The turret joins a machine-tending arm's first two joints. Datum: first axis at its reducer's flange; z up, x rearward, y toward the lower arm.

- First reducer: 182 pilot, twelve M10 on 204, at z 0. Gear 140 across to z 44; bearing 65 across from z 50; seal 52 across from z 58.
- First motor's adapter: 87 mm off axis at 240°, face z 61, pilot 52, four M8 on 72. Its pinion, 40.5 across, hangs to z 20 with its screw.
- Cables rise on the axis to a 44 mm grip ending at z 104.
- Second axis: along y at x −170, z 258. Reducer at y 58: 160 pilot, sixteen M8 on 175. Motor at y 0: 95 pilot, four M8 on 115; seal 47 from y 15.
- Stop pins: 20 mm, hanging at x −210 (crash, 27 kN); two of 25, 120 from the second axis at −15° and 260° (29 kN).
- Second drive's peak: 1,200 N m.
- Lifted by four M12 eyes. 300 yearly.

Two large bearing seats at right angles must stay true to each other, and the stop lugs must survive a crash. One ductile-iron sand casting does both, milled from four sides.

The lower part is a round deck with a 20 mm roof over the gear. Its wall is about 27 mm thick at the pilot, which leaves room for the M10 threads.

A horn 50 mm deep rises from the deck to the shoulder barrel. It is pocketed to a 14 mm web, since its rim does most of the work in bending. The barrel is 198 mm across, enough to surround the M8 circle. At peak torque each of those screws sees 1,200/0.0875/16 = 0.86 kN.

The two shoulder pins stand in wells 40 mm across, so they have room to bend. The hanging pin has a lug of its own, with a set screw that keeps it from dropping out. A collar round the cable way holds the grip.

The part in build123d (millimetres):

```python
"""Turret. Here z = 0 lies at the foot of the arm's base, 192 below the brief's datum; x and y are the brief's."""

import functools
import math
from typing import NamedTuple
from build123d import *

WAYS = {"+X": (1, 0, 0), "-X": (-1, 0, 0), "+Y": (0, 1, 0), "-Y": (0, -1, 0), "+Z": (0, 0, 1), "-Z": (0, 0, -1)}
PITCH = {3: 0.5, 4: 0.7, 5: 0.8, 6: 1, 8: 1.25, 10: 1.5, 12: 1.75, 16: 2}  # ISO metric coarse
CLEAR = {3: 3.4, 4: 4.5, 5: 5.5, 6: 6.6, 8: 9, 10: 11, 12: 13.5, 16: 18}  # ISO 273, medium
DRILL_POINT = 0.3  # length of a 118 degree point, in diameters
LEAD_IN = 0.5  # chamfer of bores, spigots and shaft ends
DRAFT, STOCK, BLEND = 1.5, 3, 3  # of the sand castings


def seat(way, at, u=0, v=0, turn=0):
    """A place on the face that looks along way; u and v lie on the other two axes, in the order x, y, z."""
    origin = {"X": (at, u, v), "Y": (u, at, v), "Z": (u, v, at)}[way[1]]
    return Plane(origin, WAYS["+Y" if way[1] == "X" else "+X"], WAYS[way]).location * Rot(0, 0, turn)


def polar(r, angle, centre=(0, 0)):
    return centre[0] + r * math.cos(math.radians(angle)), centre[1] + r * math.sin(math.radians(angle))


def circle_of(count, across, start=0, centre=(0, 0)):
    return [polar(across / 2, start + 360 * k / count, centre) for k in range(count)]


class Holes(NamedTuple):
    """Like holes in the face that looks along way. kind: drill, sink (countersunk), tap, ream, step (flat floor) or bore (flat floor, with a lead-in)."""

    kind: str
    way: str
    at: float
    points: list
    d: float
    depth: float
    thru: bool = False
    spot: tuple = None  # diameter and height of the spot face or counterbore above the face
    fine: float = None  # pitch of a fine thread

    @property
    def pitch(self):
        return self.fine or PITCH[self.d]

    @property
    def pilot(self):
        """Diameter and full depth of what is drilled."""
        if self.kind == "tap":
            return round(self.d - self.pitch + 0.001, 1), self.depth + math.ceil(5 * self.pitch) / 2
        return (round(self.d - 0.2, 1), self.depth + 1) if self.kind == "ream" else (self.d, self.depth)

    @property
    def sunk(self):
        """Diameter of the countersink for an ISO 10642 head."""
        return 2.24 * next(m for m in CLEAR if CLEAR[m] == self.d) + 0.1

    def places(self):
        return [seat(self.way, self.at, *point) for point in self.points]

    def section(self):
        r, (pilot, deep) = self.d / 2, self.pilot
        mouth = {"bore": LEAD_IN, "sink": self.kind == "sink" and self.sunk / 2 - r}.get(self.kind, 0)
        line = [(r + mouth, 0), (r, -mouth), (r, -self.depth)]
        if self.thru or self.kind in ("bore", "step"):
            line += [(0, -self.depth)]
        else:
            line += [(pilot / 2, -self.depth), (pilot / 2, -deep), (0, -deep - DRILL_POINT * pilot)]
        top = [(0, self.spot[1]), (self.spot[0] / 2, self.spot[1]), (self.spot[0] / 2, 0)] if self.spot else [(0, 0)]
        return list(dict.fromkeys(top + line))

    def threads(self):
        return [{"male": False, "d": self.d, "pitch": self.pitch, "from": list(p.position), "to": list((p * Pos(0, 0, -self.depth)).position)} for p in self.places()]


CENTRE = [(0, 0)]


def spun(points):
    """The solid about z whose half section runs through (r, z), or (r, z, radius) at a rounded corner."""
    with BuildPart() as body:
        with BuildSketch(Plane.XZ) as half:
            Polygon(*[p[:2] for p in points], align=None)
            for r, z, radius in (p for p in points if len(p) > 2):
                fillet(half.vertices().sort_by_distance((r, z, 0))[0], radius)
        revolve(axis=Axis.Z)
    return body.part


def wrapped(circles, grow=0):
    """The sketch whose outline runs anticlockwise round circles (x, y, r); a negative r is a hollow curve."""
    pairs = list(zip(circles, circles[1:] + circles[:1]))
    normals = [math.degrees(math.atan2(b[1] - a[1], b[0] - a[0]) - math.acos((a[2] - b[2]) / math.dist(a[:2], b[:2]))) for a, b in pairs]
    with BuildSketch() as shape:
        with BuildLine():
            for k, (a, b) in enumerate(pairs):
                come, go = normals[k - 1], normals[k]
                sweep = (go - come) % 360 if a[2] > 0 else -((come - go) % 360)
                ThreePointArc(*[polar(a[2] + grow, angle, a) for angle in (come, come + sweep / 2, go)])
                Line(polar(a[2] + grow, go, a), polar(b[2] + grow, go, b))
        make_face()
    return shape.sketch


def oblong(u0, u1, v0, v1, r):
    """The four circles of a rectangle with round corners."""
    return [(u0 + r, v0 + r, r), (u1 - r, v0 + r, r), (u1 - r, v1 - r, r), (u0 + r, v1 - r, r)]


def disc(r, centre=(0, 0)):
    with BuildSketch() as shape:
        with Locations(centre):
            Circle(r)
    return shape.sketch


def prism(sketch, axis, start, end, draft=0, edge=0):
    """A sketch carried along an axis from start to end, narrowing by draft; edge rounds its far rim."""
    plane = {"X": Plane.YZ.offset(start), "Y": Plane.XZ.offset(-start), "Z": Plane.XY.offset(start)}[axis]
    with BuildPart() as body:
        extrude(sketch, amount=abs(end - start), dir=(0, 0, 1), taper=draft)
        if edge:
            fillet(body.faces().sort_by(Axis.Z)[-1].edges(), edge)
        if (end > start) == (axis == "Y"):
            mirror(body.part, Plane.XY, mode=Mode.REPLACE)
    return body.part.moved(plane.location)


def parted(sketch, axis, low, high, edge=0):
    """A sketch on the parting plane, drawn out to both sides with draft."""
    with BuildPart() as body:
        add([prism(sketch, axis, 0, end, DRAFT, edge) for end in (low, high)])
    return body.part


def cut_holes(*patterns):
    for pattern in patterns:
        tool = spun(pattern.section())
        with Locations(*pattern.places()):
            add(tool, mode=Mode.SUBTRACT)


def face_off(way, at, u=(-900, 900), v=(-900, 900), high=40):
    """Takes the machining stock off a face."""
    add(prism(wrapped(oblong(*u, *v, 1)), way[1], at, at + (high if way[0] == "+" else -high)), mode=Mode.SUBTRACT)


NOTCH_W, NOTCH_L = 4, 10


class Notch(NamedTuple):
    """Half of a zero mark: a slot across a rim, from the radius r outward, in the face that looks along way. With the axis at zero, a gauge blade drops into both halves."""

    way: str
    at: float
    r: float
    angle: float
    centre: tuple = (0, 0)
    depth: float = 6

    @property
    def floor(self):
        return self.at - self.depth * sum(WAYS[self.way])

    def outline(self):
        return wrapped([(*polar(self.r + out, self.angle, self.centre), NOTCH_W / 2) for out in (NOTCH_W / 2, NOTCH_L)])


def cut_notches(*notches):
    for notch in notches:
        add(prism(notch.outline(), notch.way[1], notch.at, notch.floor), mode=Mode.SUBTRACT)


J2_OUT, J2_UP = 170, 450  # J2 ahead of J1 and above the foot
J2 = (-J2_OUT, J2_UP)


class Cycloid(NamedTuple):
    """A cycloidal reducer along z, from its output face."""

    carrier: float
    length: float
    pilot: float
    flange: float
    flange_z: tuple
    case_end: float
    case_circle: float
    case_count: int
    case_m: int
    out_circle: float
    out_count: int
    out_m: int
    bore: float
    face_ring: float  # bore of the O-ring in the output face

    def case_points(self, centre=(0, 0)):
        return circle_of(self.case_count, self.case_circle, 180 / self.case_count, centre)

    def out_points(self, centre=(0, 0)):
        return circle_of(self.out_count, self.out_circle, 180 / self.out_count, centre)

    @property
    def out_taps(self):
        return Holes("tap", "-Z", 0, self.out_points(), self.out_m, 2 * self.out_m + 1)


RV1 = Cycloid(150, 62, 182, 222, (22, 46), 58, 204, 12, 10, 116, 12, 10, 54, 80)
RV2 = Cycloid(135, 72, 160, 190, (18, 42), 70, 175, 16, 8, 106, 12, 10, 32, 70)


class Servo(NamedTuple):
    """An AC servo motor along z, from its flange; the shaft points up."""

    frame: float
    flange_t: float
    corner: float
    bolt_circle: float
    m: int
    pilot: float
    shaft: float
    shaft_l: float
    shoulder: float
    key_z: float
    stator_l: float
    brake_l: float
    encoder_l: float

    def points(self, centre=(0, 0), turn=0):
        return circle_of(4, self.bolt_circle, 45 + turn, centre)

    @property
    def length(self):
        return self.stator_l + self.brake_l + self.encoder_l


SERVO_2000 = Servo(100, 12, 132, 115, 8, 95, 19, 45, 5, 30, 122, 42, 46)
PILOT_H = 3  # of every motor, above its flange
BASE_TOP = 150
J1_SEAT = BASE_TOP - 4  # the reducer's output face
INSERT_BORE = 44
J1_STOP_R = 210
PIN_D = 20
PIN_SUNK = 32
J2_PIN_D = 25


def pin_seat(way, face, at, thick, d=PIN_D, sunk=PIN_SUNK, spot=None):
    """The seat of a stop pin, and the hole that lets the air out and a drift in."""
    return Holes("bore", way, face, [at], d, sunk, spot=spot), Holes("drill", way, face - sunk * sum(WAYS[way]), [at], 8, thick - sunk, True)


BASE_NOTCH = Notch("+Z", BASE_TOP, 112, 90)
MODULE = 1.5
GEAR_TEETH = 91
PINION_TEETH = 25
J1_MOTOR_ANGLE = 240
J1_MOTOR = polar(MODULE * (GEAR_TEETH + PINION_TEETH) / 2, J1_MOTOR_ANGLE)
DECK_R, DECK_LOW, DECK_CEILING, DECK_TOP = 118, J1_SEAT + RV1.flange_z[1], 240, 260
ADAPTER_LOW = 253
GEAR_BEARING = 242
COLLAR_R, COLLAR_TOP = 28, 296  # holds the harness seal over the cable tube
BARREL_R, BARREL_RIM, RECESS_R = 99, 22, 70
OUTPUT_Y = 100  # output face of the J2 reducer
J2_SEAT, J2_FLOOR = OUTPUT_Y - RV2.flange_z[1], 24
HORN_Y = 50
HORN = [(-56, 245, 20), (-56, 430, 20), (-J2_OUT, J2_UP, 60), (-203, 340, 20), (-112, 225, 20)]
HORN_POCKET = [(-66, 292, 12), (-66, 366, 12), (-110, 330, 8), (-166, 318, 8), (-138, 290, 10)]
J2_STOP_R, J2_STOP_Y, J2_BOSS_R, J2_PIN_ROOM = 120, 36, 28, 40  # each pin stands in a well, in which it has room to bend
J2_STOPS = [polar(J2_STOP_R, angle, J2) for angle in (-15, 260)]  # a block on the lower arm meets them 3 degrees beyond the range
LUG_W, LUG_H, LUG_Y = 22, 136, 20  # on top of the barrel
PIN_LUG_HALF, PIN_LUG_TOP = 22, 246  # carries the pin of the J1 stop
EYES, EYE_Z = [(72, -72), (72, 72), (-35, 95), (-118, -56)], 255
ADAPTER_SCREWS = circle_of(4, 72, J1_MOTOR_ANGLE + 45, J1_MOTOR)
J1_CASE_TAPS = Holes("tap", "-Z", DECK_LOW, RV1.case_points(), 10, 18.5)
TURRET_PIN_SEAT = pin_seat("-Z", DECK_LOW, (-J1_STOP_R, 0), PIN_LUG_TOP - DECK_LOW)
PIN_SET_TAP = Holes("tap", "-Y", -PIN_LUG_HALF, [(-J1_STOP_R, DECK_LOW + 22)], 6, PIN_LUG_HALF - PIN_D / 2 + 1, True)  # its set screw keeps the hanging pin in
DECK_BORES = [Holes("bore", "-Z", DECK_LOW, CENTRE, RV1.pilot, 14), Holes("bore", "-Z", DECK_CEILING, CENTRE, 65, GEAR_BEARING + 8 - DECK_CEILING),
              Holes("bore", "-Z", GEAR_BEARING + 8, CENTRE, 52, 7), Holes("bore", "-Z", GEAR_BEARING + 15, CENTRE, INSERT_BORE, COLLAR_TOP - GEAR_BEARING - 13, True)]
PINION_BORES = [Holes("bore", "+Z", ADAPTER_LOW, [J1_MOTOR], 52, 4.5, spot=(96, 8)), Holes("bore", "+Z", ADAPTER_LOW - 4.5, [J1_MOTOR], 44, 40.5)]
ADAPTER_TAPS = Holes("tap", "+Z", ADAPTER_LOW, ADAPTER_SCREWS, 8, 15)
EYE_TAPS = Holes("tap", "+Z", EYE_Z, EYES, 12, 23.5, spot=(32, 4))
J1_GREASE_TAPS = Holes("tap", "+Z", 256, [(72, 0), (15, 72)], 10, 256 - DECK_CEILING, True, (16, 4), 1)
J2_BORES = [Holes("bore", "+Y", J2_SEAT, [J2], RV2.pilot, 30), Holes("bore", "+Y", J2_FLOOR, [J2], 47, 9), Holes("bore", "+Y", J2_FLOOR - 9, [J2], 36, J2_FLOOR - 9, True)]
J2_CASE_TAPS = Holes("tap", "+Y", J2_SEAT, RV2.case_points(J2), 8, 18)
J2_PIN_SEATS = [pin_seat("+Y", J2_STOP_Y, at, J2_STOP_Y, J2_PIN_D, spot=(J2_PIN_ROOM, J2_SEAT - J2_STOP_Y)) for at in J2_STOPS]
J2_MOTOR_BORE = Holes("bore", "-Y", 0, [J2], SERVO_2000.pilot, PILOT_H + 0.5, spot=(2 * RECESS_R - 4, 6))
J2_MOTOR_TAPS = Holes("tap", "-Y", 0, SERVO_2000.points(J2), 8, 15)
J2_DRAIN_TAP = Holes("tap", "-Y", 0, [(-J2_OUT, J2_UP - 60)], 10, J2_FLOOR, True, fine=1)  # old grease leaves here
LUG_HOLES = Holes("drill", "+Y", LUG_Y, [(-J2_OUT, J2_UP + up) for up in (110, 126)], 6, LUG_Y, True)
TURRET_NOTCHES = [Notch("-Z", DECK_LOW, BASE_NOTCH.r, BASE_NOTCH.angle), Notch("+Y", J2_SEAT, 92, 180, J2)]  # J1, J2


@functools.cache
def turret_outside():
    with BuildPart() as turret:
        add(spun([(0, DECK_LOW - 8), (DECK_R, DECK_LOW - 8), (DECK_R, DECK_TOP + 0.5, 9), (0, DECK_TOP + 0.5)]))
        add(parted(wrapped(oblong(-130, 130, DECK_LOW - 6, DECK_TOP, 5)), "Y", -130, 130), mode=Mode.INTERSECT)
        with Locations(J1_MOTOR):  # boss of the J1 motor
            add(spun([(0, 203), (26, 204), (47, 230, 8), (47, ADAPTER_LOW + 2), (0, ADAPTER_LOW + 3.5)]))
        add(spun([(0, DECK_TOP - 5), (COLLAR_R, DECK_TOP - 5), (COLLAR_R, COLLAR_TOP - 0.2, 2), (0, COLLAR_TOP + 0.7)]))
        add(prism(wrapped(HORN), "Y", 0, HORN_Y, DRAFT, 6))
        add(prism(wrapped(HORN_POCKET), "Y", HORN_Y + 1, 14, 3, 4), mode=Mode.SUBTRACT)
        fillet(turret.edges(Select.NEW), BLEND)
        add(parted(wrapped(oblong(-J1_STOP_R - PIN_LUG_HALF, -100, DECK_LOW - 5, PIN_LUG_TOP, 5)), "Y", -PIN_LUG_HALF, PIN_LUG_HALF, 3))
        add(prism(wrapped(oblong(EYES[3][0] - 21, -80, EYE_Z - 38, EYE_Z + 4, 5)), "Y", 0, EYES[3][1] - 21, DRAFT, 3))  # lug of the front eye
        for at in J2_STOPS:
            add(prism(disc(J2_BOSS_R, at), "Y", 0, J2_SEAT + STOCK, DRAFT))
        add(prism(wrapped(oblong(-J2_OUT - LUG_W / 2, -J2_OUT + LUG_W / 2, J2_UP + 80, J2_UP + LUG_H, 7)), "Y", 0, LUG_Y, DRAFT, 2))
        cup, far = RV2.pilot / 2 - STOCK, J2_SEAT + STOCK
        with Locations(seat("+Y", 0, *J2)):
            add(spun([(0, -STOCK), (RECESS_R, -STOCK, 2), (RECESS_R + 2, -BARREL_RIM, 3), (BARREL_R - 14, -BARREL_RIM, 10), (BARREL_R, 0), (BARREL_R - 1.6, far), (0, far)]))
            add(spun([(0, J2_FLOOR), (cup - 1, J2_FLOOR, 3), (cup, far), (0, far)]), mode=Mode.SUBTRACT)
    return turret.part


@functools.cache
def turret_room():
    r = RV1.pilot / 2 - STOCK
    return spun([(0, DECK_LOW - 10), (r, DECK_LOW - 10), (r - 1, DECK_CEILING, 4), (0, DECK_CEILING)])


with BuildPart() as turret:
    add(turret_outside())
    add(turret_room(), mode=Mode.SUBTRACT)
    face_off("-Z", DECK_LOW)
    face_off("+Y", J2_SEAT, v=(300, 600))
    cut_holes(*DECK_BORES, J1_CASE_TAPS, *TURRET_PIN_SEAT, PIN_SET_TAP, *PINION_BORES, ADAPTER_TAPS, EYE_TAPS, J1_GREASE_TAPS)
    cut_holes(*J2_BORES, J2_CASE_TAPS, *sum(J2_PIN_SEATS, ()), J2_MOTOR_BORE, J2_MOTOR_TAPS, J2_DRAIN_TAP, LUG_HOLES)
    cut_notches(*TURRET_NOTCHES)

result = turret.part
```
